This gear turns the gripper of a bomb disposal robot about its long axis.

Distances run rearward from the shaft bearing's rear face.
- Shaft: aluminium, 29.98 in diameter, ends at 20. Two 2.6 mm holes for screw points at 16, 90 degrees apart.
- Bearing: inner ring 30 to 33.8 in diameter. The gear must bear on that ring alone.
- Pinion: module 1, 16 teeth, 20 degrees, hardened, axis 31 away, teeth from 5 to 12.
- The pinion's bearing holders start 1 mm beside its teeth and come within 20.5 of the shaft's axis.
- Torque 9 N m, 14 at peak, both ways, with little backlash.
- Greased, enclosed. 20 a year.

A distance of 31 and 16 teeth on the pinion leave 46 teeth of module 1 for the gear. At 14 N m the teeth carry 14 / 0.023 = 609 N. Over a 7 mm face that bends them with about 609 / (7 × 0.4) = 218 MPa. The pinion is hard, so the gear is case-hardened 16MnCr5 as well. The bore is ground after hardening, to run true again. The teeth are hobbed 0.06 thin for backlash.

Toward the bearing a 33.6 boss keeps the teeth at their place and touches only the inner ring. Behind the teeth a hub takes two M4 screws whose points drop into the shaft. At the peak each point shears with 467 N, or 95 MPa.

The hub is 40 in diameter. That gives the screws 5 mm of thread and still passes the pinion's bearing holders with 0.5 mm.

The part in CadQuery (millimetres):

```python
"""Roll gear. Module 1; the hub with its set screws lies toward -z, and the boss bears on the inner ring of the shaft's bearing.
z = 0 is the rear face of the teeth, 12 behind the bearing's rear face, and +z points toward the bearing."""

import math
import cadquery as cq


def polar(r, angle):
    return r * math.cos(math.radians(angle)), r * math.sin(math.radians(angle))


HOUSING_FRONT = 191
ROLL_BACK = 170
ROLL_TEETH = (46, 16)
ROLL_GEAR_SCREWS = (0, 90)
ROLL_BACKLASH = 0.06
ROLL_FACE = 7
ROLL_GEAR_HUB = 8


def tooth_width(module, teeth, radius, backlash):
    """Half the angle, in degrees, that a 20 degree involute tooth takes up at that radius."""
    pitch, involute = module * teeth / 2, lambda a: math.tan(a) - a
    base = pitch * math.cos(math.radians(20))
    return math.degrees((math.pi * module / 2 - backlash) / (2 * pitch) + involute(math.radians(20)) - involute(math.acos(min(base / radius, 1))))


def gear_outline(module, teeth, backlash):
    """Involute teeth, one of them centred on x."""
    pitch = module * teeth / 2
    root, tip = pitch - 1.25 * module, pitch + module
    flank = [(r, tooth_width(module, teeth, r, backlash)) for r in (root, (root + tip) / 2, tip)]
    outline = cq.Workplane("XY")
    for k in range(teeth):
        at = 360 * k / teeth
        rising = [polar(r, at - w) for r, w in flank]
        falling = [polar(r, at + w) for r, w in reversed(flank)]
        outline = outline.lineTo(*rising[0]) if k else outline.moveTo(*rising[0])
        outline = (
            outline.threePointArc(rising[1], rising[2])
            .lineTo(*falling[0])
            .threePointArc(falling[1], falling[2])
        )
    return outline.close()


hub = cq.Workplane("XY").circle(20).extrude(-ROLL_GEAR_HUB)
boss = cq.Workplane("XY").circle(16.8).extrude(HOUSING_FRONT - 1 - ROLL_BACK - ROLL_GEAR_HUB)

gear = (
    gear_outline(1, ROLL_TEETH[0], ROLL_BACKLASH)
    .extrude(ROLL_FACE)
    .union(hub)
    .union(boss)
    .edges()
    .filter(lambda e: e.IsClosed() and -0.01 < e.Center().z < ROLL_FACE + 0.01)
    .fillet(0.8)
    .cut(cq.Workplane("XY").circle(15).extrude(50, both=True))
)

screw = cq.Workplane("YZ", origin=(0, 0, -ROLL_GEAR_HUB / 2)).circle(4 / 2).extrude(20)
for angle in ROLL_GEAR_SCREWS:
    gear = gear.cut(screw.rotate((0, 0, 0), (0, 0, 1), angle))

result = gear
```
